- Where a 24 kV cable's own conductive screen is cut back, this piece takes over the earth and spreads the field.
- z = 0 is the lower end of the connector leg's 47.6 mm socket; z runs up towards the live end.
- Core insulation: 30.9 to 36.2 mm. The cable's screen is 1 mm thick, and its cut edge belongs at z = -12.
- The leg's mouth is earthed: 56 mm across at z = -22, 53 from z = -16 to -10. From there the bore narrows to the socket at z = 0.
- An insulating sleeve, 29 mm bore and 48 mm outside, is moulded on above z = 0 and must cover this piece there.
- Live parts start at z = 69.
- Goes on by hand with grease; 125 kV impulse.
- Yearly need: 30,000.

The field crowds at the cut edge of the cable's screen, so that edge must sit inside earthed rubber. Carbon-filled EPDM is soft enough to close on the core and conducts well enough for the charging current.

The collar is 53.4 mm across and 12 mm long. It presses on the leg's earthed mouth, and a 10 mm ramp above it follows the mouth's taper. Inside, the bore steps from 31 to 29 mm at z = -12. The step stops on the screen's cut edge, so the fitter feels the right position.

Above, the inner face leaves the core at z = 8 through a 4 mm radius and opens outward to z = 26. This leads the field away from the core with no sharp corner. The rim is 43 mm outside, 2.5 mm thick and fully rounded, with 2.5 mm of the insulating sleeve over it.

The model, in build123d:

```python
"""Stress cone."""

from build123d import *

CUFF_L = 12
LEG_MOUTH_D = 53
ADAPTER_D = 48
ADAPTER_BORE = 29
ADAPTER_GRIP = 0.2  # a side, without a cable; swollen by the core, it grips by 0.8 to 2.5
STRESS_D, STRESS_L, STRESS_TIP = 43, 26, 2.5
KNEE_Z, KNEE_H, KNEE_R = 8, 2, 4
RAMP_L, STEP_Z, CABLE_SCREEN_T = 10, -12, 1
UPRIGHT = Plane(origin=(0, 0, 0), x_dir=(0, 0, 1), z_dir=(0, -1, 0))


def section(*corners, plane=Plane.XZ):
    """A half section to revolve. Each corner is (along the axis, radius), with its rounding as a third."""
    with BuildSketch() as half:
        with BuildLine():
            Polyline([c[:2] for c in corners], close=True)
        make_face()
        for along, radius, *rounding in corners:
            if rounding:
                fillet(half.vertices().sort_by_distance((along, radius))[0], rounding[0])
    return plane * half.face()


def stress_section():
    """A ramped collar in the leg's mouth, a step that stops on the cut edge of the cable's screen,
    and a flare that leaves the core tangentially and leads the field outward."""
    bore, collar, r, end = ADAPTER_BORE / 2, LEG_MOUTH_D / 2 + ADAPTER_GRIP, STRESS_D / 2, -RAMP_L - CUFF_L
    seat = bore + CABLE_SCREEN_T
    return section((end, seat, 2), (end, collar, 1), (-RAMP_L, collar), (0, ADAPTER_D / 2), (0, r), (STRESS_L, r, 1.2),
                   (STRESS_L, r - STRESS_TIP, 1.2), (KNEE_Z + KNEE_H, bore + KNEE_H, 3), (KNEE_Z, bore, KNEE_R),
                   (STEP_Z, bore), (STEP_Z, seat), plane=UPRIGHT)


with BuildPart() as cone:
    revolve(stress_section(), Axis.Z)

result = cone.part
```
